A 316 stainless steel weight of 0.34 kg hangs under a pool cleaner and needs a smooth skin that also fixes it to the housing. Positions: x up the cleaner's axis, z toward its back.

The weight is 63 × 30 mm at z = -46 and narrows in a rounded belly to z = -73. A plug of 61 × 25 mm rises from it to z = -35.5. It has a 13 mm bore at x = 91, and two blind 4 mm holes in its top, 34 mm apart, for holding it.

The housing's mount ends at z = -44 and spans x = 53 to 125, 33 mm wide. It is a box, open below, 67.8 × 29.2 mm inside, at least 11 mm deep and centred on x = 89. In it, at x = 91, stands a boss, 9 mm across at its end (z = -44) and 9.8 mm at its root, with a pilot hole 13 mm deep. The screw is a 4.2 × 38 mm tapping screw, head 8 mm.

The cleaner jolts several times a second in chlorinated water. 20,000 a year.

The skin must not rattle on the steel, so I mould it straight over the weight in polypropylene. The weight stands on two mould pins, which leave two small holes through the skin; stainless steel can bear the water that enters there.

The flanks are about 2 mm thick. On top, the skin forms a plug of 66 × 28.6 mm that fits into the mount's box and takes the side loads of the jolts, so that the screw only has to clamp. A plain plug would not: it would have 0.3 mm of play at each flank, 0.4 mm at its lower end and 1.4 mm at its upper end, while the screw has only 0.2 mm round it at its seat and would be loaded first. So the plug has crush ribs, two on each flank and two at each end, 0.5 mm high on the flanks, 0.6 mm at the lower end and 1.6 mm at the upper end, there on both sides of the socket. At the mount's mouth each is 0.2 mm higher than the gap it fills. They taper with the plug, so that their tops enter the mount before they bite.

Inside the steel's bore the plastic becomes a sleeve. It meets the boss at z = -44 and gives the screw's head a seat at z = -70. That is 26 mm of clamped length, and leaves 12 mm of the 38 mm screw in the 13 mm pilot. The head sits in an 8.6 mm recess, below the surface of the belly. A shallow socket is open at the upper end.

The model, in CadQuery:

```python
"""Ballast jacket."""

import math
import cadquery as cq

DRAFT = 1.5
SIDES = (-1, 1)
MOUNT_X = (53, 125)
MOUNT_Z = -44
SCREW_X = 91
SCREW_BOSS_D = 9
BALLAST = [(MOUNT_Z, 53, 131, 16.9, 1), (-52, 58.5, 126.5, 16.6, 0.95), (-60, 64.5, 119, 15.8, 0.7), (-68, 71, 111, 13.5, 0.45),
           (-74, 77, 103.5, 10.3, 0.25), (-77, 82, 98, 7, 0.05)]
JACKET_T, BALLAST_SEAT_Z = 2, -70
BALLAST_CORE = [(-46, 57, 128, 14.9, 1), (-52, 61.1, 123.8, 14.6, 0.95), (-60, 67.1, 116.2, 13.7, 0.7), (-66, 72, 110.2, 12, 0.5),
                (-70, 75.8, 105.6, 10.3, 0.38), (-73, 79, 101.8, 8.4, 0.25)]
CORE_BORE_D, SCREW_HOLE_D, SCREW_RECESS_D = 13, 4.6, 8.6
CORE_PIN_D, CORE_PIN_PITCH, CORE_PIN_DEPTH = 4, 34, 6             # hold the core in the mould
SOCKET_SIZE = (2.5, 20, 5.5)
PLUG_X, PLUG_SIZE, PLUG_H = 88.5, (66, 28.6), 10.5                # the ballast goes on into the mount, which locates it
CRUSH_RIB_W, CRUSH_RIB_X, CRUSH_RIB_Y = 1.5, 25, 11.5             # places from the plug's middle; those at the upper end pass the socket
CRUSH_FLANK_H, CRUSH_END_H = 0.5, (0.6, 1.6)                      # the plug's play at the flanks and at the lower and upper end, and 0.2 more


def slope(degrees):
    return math.tan(math.radians(degrees))


def oval(z, low, high, half, full):
    """A section between an ellipse (fullness 0) and a rounded box (1)."""
    mid, edges = (low + high) / 2, []
    near, corner = 0.4 + 0.6 * full, 0.785 + 0.215 * full
    for side, end, way in ((1, high, 1), (1, low, -1), (-1, low, 1), (-1, high, -1)):
        rise = end - mid
        poles = [(0, rise), (near, rise), (corner, corner * rise), (1, near * rise), (1, 0)]
        edges.append(cq.Edge.makeBezier([cq.Vector(mid + v, -side * u * half, z) for u, v in poles[::way]]))
    return cq.Wire.assembleEdges(edges)


def evenly(rows, count):
    """Rows at even steps, on curves that pass through the given ones and never overshoot them."""
    steps = [abs(b[0] - a[0]) for a, b in zip(rows, rows[1:])]
    rates = [[(v - u) / h for u, v in zip(a, b)] for a, b, h in zip(rows, rows[1:], steps)]
    slopes = [rates[0], *([2 * p * q / (p + q) if p * q > 0 else 0 for p, q in zip(a, b)] for a, b in zip(rates, rates[1:])), rates[-1]]
    out = []
    for i in range(count):
        run, k = i * sum(steps) / (count - 1), 0
        while k < len(steps) - 1 and run > steps[k]:
            run, k = run - steps[k], k + 1
        t, h = run / steps[k], steps[k]
        out.append([(1 + 2 * t) * (1 - t) ** 2 * a + t * (1 - t) ** 2 * h * p + t * t * (3 - 2 * t) * b + t * t * (t - 1) * h * q
                    for a, b, p, q in zip(rows[k], rows[k + 1], slopes[k], slopes[k + 1])])
    return out


def belly(rows, end_x, lean):
    """The lofted body, cut off at its upper end by a leaning plane."""
    body = cq.Workplane(obj=cq.Solid.makeLoft([oval(*row) for row in evenly(rows, 10)]))
    end = cq.Plane(origin=(end_x, 0, rows[0][0]), xDir=(0, 1, 0), normal=(1, 0, -slope(lean)))
    return body.cut(cq.Workplane(end).rect(100, 100).extrude(50))


def plug(x, z, length, width, taper):
    profile = cq.Sketch().rect(length, width).vertices().fillet(3)
    return cq.Workplane("XY", origin=(x, 0, z)).placeSketch(profile).extrude(PLUG_H, taper=taper)


def core_pins():
    floor = MOUNT_Z + PLUG_H - JACKET_T - CORE_PIN_DEPTH
    return (cq.Workplane("XY", origin=(SCREW_X, 0, floor))
            .pushPoints([(side * CORE_PIN_PITCH / 2, 0) for side in SIDES])
            .circle(CORE_PIN_D / 2).extrude(15))


def make_ballast_core():
    bore = cq.Workplane("XY", origin=(SCREW_X, 0, BALLAST_CORE[-1][0] - 5)).circle(CORE_BORE_D / 2).extrude(60)
    return (belly(BALLAST_CORE, MOUNT_X[1] - SOCKET_SIZE[0] - JACKET_T, 2)
            .union(plug(PLUG_X + 0.3, BALLAST_CORE[0][0], PLUG_SIZE[0] - 2 * JACKET_T - 0.6, PLUG_SIZE[1] - 2 * JACKET_T, 2))
            .cut(bore))


def ballast_skin():
    boss_r = SCREW_BOSS_D / 2 + 0.4
    # open socket in the upper end
    socket = cq.Workplane("XY", origin=(MOUNT_X[1], 0, MOUNT_Z)).box(2 * SOCKET_SIZE[0], SOCKET_SIZE[1], 2 * SOCKET_SIZE[2])
    # crush ribs on the plug's flanks
    flank_ribs = (cq.Workplane("XY", origin=(PLUG_X, 0, MOUNT_Z))
                  .pushPoints([(side * CRUSH_RIB_X, 0) for side in SIDES])
                  .rect(CRUSH_RIB_W, PLUG_SIZE[1] + 2 * CRUSH_FLANK_H)
                  .extrude(PLUG_H, taper=DRAFT))
    # crush ribs at its ends
    end_ribs = (cq.Workplane("XY", origin=(PLUG_X + (CRUSH_END_H[1] - CRUSH_END_H[0]) / 2, 0, MOUNT_Z))
                .pushPoints([(0, side * CRUSH_RIB_Y) for side in SIDES])
                .rect(PLUG_SIZE[0] + sum(CRUSH_END_H), CRUSH_RIB_W)
                .extrude(PLUG_H, taper=DRAFT))
    screw_way = (cq.Workplane("XZ", origin=(SCREW_X, 0, 0))
                 .polyline([(0, MOUNT_Z + PLUG_H + 1), (boss_r + 0.25, MOUNT_Z + PLUG_H + 1), (boss_r, MOUNT_Z),
                            (SCREW_HOLE_D / 2 + 0.3, MOUNT_Z), (SCREW_HOLE_D / 2, BALLAST_SEAT_Z),
                            (SCREW_RECESS_D / 2, BALLAST_SEAT_Z), (SCREW_RECESS_D / 2 + 0.2, BALLAST[-1][0] - 1),
                            (0, BALLAST[-1][0] - 1)])
                 .close()
                 .revolve(360, (0, 0), (0, 1)))
    return (belly(BALLAST, MOUNT_X[1], DRAFT)
            .cut(socket)
            .union(plug(PLUG_X, MOUNT_Z, *PLUG_SIZE, DRAFT))
            .union(flank_ribs)
            .union(end_ribs)
            .cut(screw_way)
            .cut(core_pins()))


result = ballast_skin().cut(make_ballast_core())
```
